- Front wheel of a toy robot's rubber track; it turns freely and guides the belt. 40,000 a year.
- Axial datum: the belt's middle plane; mm, outward positive.
- Axle: fixed steel pin, 2.95 across. Its inner boss is 6 across and ends at −2.7, with a 9 mm shoulder at −5.7. The outer support's face is at +3.35, and the cover's rim at +5.8.
- Belt: 9.8 wide, seated at radius 17.1. Eleven pairs of lugs to a full turn, 4 long at the root and 1.8 high, in two rows from 1.65 to 4.9 each side of the middle.
- Load: 2.4 N in each belt run, 6 N more in each when the motor stalls in reverse, and 2.2 N of weight.
- Speed: up to about 170 rpm. Indoor dust, a little grease, no other upkeep.

Acetal slides well on greased steel, so the wheel needs no bush. The journal is 3.15 mm in bore and 5.55 mm long. With 2 × (2.4 + 6) + 2.2 = 19 N on it, the pressure is 19 / (2.95 × 5.55) = 1.2 MPa, which is light for acetal.

The rim has eleven notches on each side, about 5 mm wide for the 4 mm lugs and 2.2 mm deep, so that the lugs enter without jamming. The plain ridge left between the rows is 2.8 mm wide. It runs between the lugs with 0.25 mm a side and keeps the belt from walking off.

A recess in the inner face swallows the boss, which brings the journal under the belt. End play is 0.25 mm each way.

The wheel is injection moulded. It is hollowed from outside to a 1.4 mm wall that follows the notches, with three ribs to the hub.

The part in build123d (millimetres):

```python
"""Idler."""

import functools
import math
from build123d import *

Z = Vector(0, 0, 1)
SIDES = (1, -1)
DRAFT = 0.6
AXLE_Y = 31.2
TRACK_X = 53.2
BELT_T = 2.2
WHEEL_W, WHEEL_WALL, RIDGE_W = 10.8, 1.4, 2.8
NOTCHES = 11
NOTCH = (5, 3.2, 2.2)
LUGS = 23
BELT_PITCH = 4 * AXLE_Y / (LUGS - NOTCHES)  # of lugs and notches alike, in the middle of the fitted band
PITCH_R = NOTCHES * BELT_PITCH / (2 * math.pi)
WHEEL_R = PITCH_R - BELT_T / 2
WHEEL_X = TRACK_X - WHEEL_W / 2
JOURNAL_BORE = 3.15
HUB_END = 8.5
END_PLAY = 0.25
IDLER_BOSS_X = 50.5


def slope(degrees):
    return math.tan(math.radians(degrees))


def post(at, way, length, d, draft=DRAFT):
    """A round boss or core pin of diameter d at `at`, which narrows along `way`; a negative draft widens it."""
    foot = Plane(at, z_dir=way)
    return Solid.make_cone(d / 2, d / 2 - length * slope(draft), length, foot) if draft else Solid.make_cylinder(d / 2, length, foot)


def notch_outline(grow=0.0):
    rim, root, depth = NOTCH
    with BuildSketch() as notches:
        with PolarLocations(WHEEL_R, NOTCHES):
            Polygon((-depth - grow, -root / 2 - 0.7 * grow), (0.3, -rim / 2 - 0.2 - 1.1 * grow), (0.3, rim / 2 + 0.2 + 1.1 * grow), (-depth - grow, root / 2 + 0.7 * grow), align=None)
    return notches.sketch


def wheel_room():
    """The hollow on the wheel's outer side, which follows the notches"""
    with BuildPart() as room:
        add(post((0, 0, WHEEL_WALL), Z, WHEEL_W, 2 * (WHEEL_R - WHEEL_WALL) - 0.3, -DRAFT))
        extrude(notch_outline(WHEEL_WALL - 0.1), amount=WHEEL_W + 2, taper=DRAFT, mode=Mode.SUBTRACT)
    return room.part


@functools.cache
def wheel():
    """A rim with a row of notches on each side of the ridge that guides the belt. z = 0 is its inner face."""
    middle = WHEEL_W / 2
    with BuildPart() as rim:
        add([post((0, 0, middle), Z * s, middle, 2 * WHEEL_R) for s in SIDES])
        chamfer([rim.edges().sort_by(Axis.Z)[k] for k in (0, -1)], 0.4)
        for s in SIDES:
            extrude(notch_outline().moved(Pos(0, 0, middle + s * RIDGE_W / 2)), amount=middle, dir=Z * s, taper=-DRAFT, mode=Mode.SUBTRACT)
        add(wheel_room(), mode=Mode.SUBTRACT)
        with BuildSketch(Plane.XY.offset(WHEEL_WALL)):
            with PolarLocations(8.6, 3):
                Rectangle(11.6, 1)
        extrude(amount=2.8)
    return rim.part


IDLER_RECESS = IDLER_BOSS_X - WHEEL_X + END_PLAY


@functools.cache
def make_idler():
    with BuildPart() as idler:
        add(wheel())
        add([post((0, 0, WHEEL_WALL), Z, IDLER_RECESS + 0.1, 9.4), post((0, 0, WHEEL_WALL), Z, HUB_END - WHEEL_WALL, 5.8)])
        add([post((0, 0, 0), Z, IDLER_RECESS, 6.8, 2), post((0, 0, 0), Z, WHEEL_W, JOURNAL_BORE, 0), post((0, 0, IDLER_RECESS), Z, 0.4, JOURNAL_BORE + 0.6, 45)], mode=Mode.SUBTRACT)
    return idler.part


result = make_idler()
```
